When a powered chair climbs a stair, its pilot leans hard on the backrest. A brace on each side must stiffen the corner between back post and seat rail.

Datum: the corner where the front of the post meets the top of the rail; X forward along the rail.

- Post and rail are 25 mm steel tubes in one upright plane; the post rises at 110° from X.
- The backrest pushes the post with 210 N, 222 mm up from the corner, about 231 mm from the rail's axis. Allow for the same load reversed.
- Bolts cross the post 57 and 222 mm up; stay between them.
- On the rail, another tube begins at X = 227.
- The seat's edge is 18 mm inboard of the tubes' plane.
- The frame is welded from structural steel and coated as a whole.

Quantity: two a year.

A diagonal strip is the lightest way to close the triangle, and it needs no bend. I cut it by laser from 3 mm S355, the weldable steel of the frame.

The moment where the axes of post and rail cross is 210 × 0.231 = 48.5 N m. The strip's centreline passes about 113 mm from that point, so it carries some 430 N. Over 42 × 3 mm that is 3.4 MPa, so compression decides, not strength. With pinned ends 280 mm apart the strip buckles at π² × 210,000 × 94.5 / 280² = 2.5 kN, nearly six times the load.

The ends are cut to the angles of post and rail. The 42 mm strip therefore meets each tube along 73 mm, which leaves room for long welds. It sits 134 to 208 mm up the post, between the bolts, and 135 to 208 mm along the rail, short of the next tube. Being flat, it serves either side.

The part in build123d (millimetres):

```python
"""Side brace. From the front of the back post down to the top of the upper rail; its origin is the corner between them."""

import math
from build123d import *

def sin(degrees):
    return math.sin(math.radians(degrees))


def cos(degrees):
    return math.cos(math.radians(degrees))


def polar(radius, degrees, centre=(0, 0)):
    return (centre[0] + radius * cos(degrees), centre[1] + radius * sin(degrees))


WALL_TOP = 278
CARRIAGE_TOP = WALL_TOP + 28
RISER = (60, 60, 20)
BASE_Z = CARRIAGE_TOP + RISER[2]
BASE_T = 6
TUBE_D = 25
FOOT = (60, 56, 8)
LOWER_Z = BASE_Z + BASE_T + FOOT[2] + TUBE_D / 2
UPPER_Z = LOWER_Z + 65
POST_X = -218
POST_ANGLE = 110
BRACE_W, BRACE_T, BRACE_TOP, BRACE_FOOT = 42, 3, 290, -25
SEAT_Z = UPPER_Z + TUBE_D / 2
UP = (0, 0, 1)
BRACE_CORNER = (POST_X + ((SEAT_Z - LOWER_Z) * cos(POST_ANGLE) + TUBE_D / 2) / sin(POST_ANGLE), SEAT_Z)

top = polar(BRACE_TOP - (SEAT_Z - LOWER_Z) / sin(POST_ANGLE), POST_ANGLE)
foot = (BRACE_FOOT - BRACE_CORNER[0], 0)
slope = math.degrees(math.atan2(top[1], foot[0] - top[0]))
with BuildPart() as part:
    with BuildSketch():
        Polygon(foot, top, polar(-BRACE_W / sin(180 - POST_ANGLE - slope), POST_ANGLE, top), (foot[0] - BRACE_W / sin(slope), 0), align=None)
    extrude(amount=BRACE_T, dir=UP)

result = part.part
```
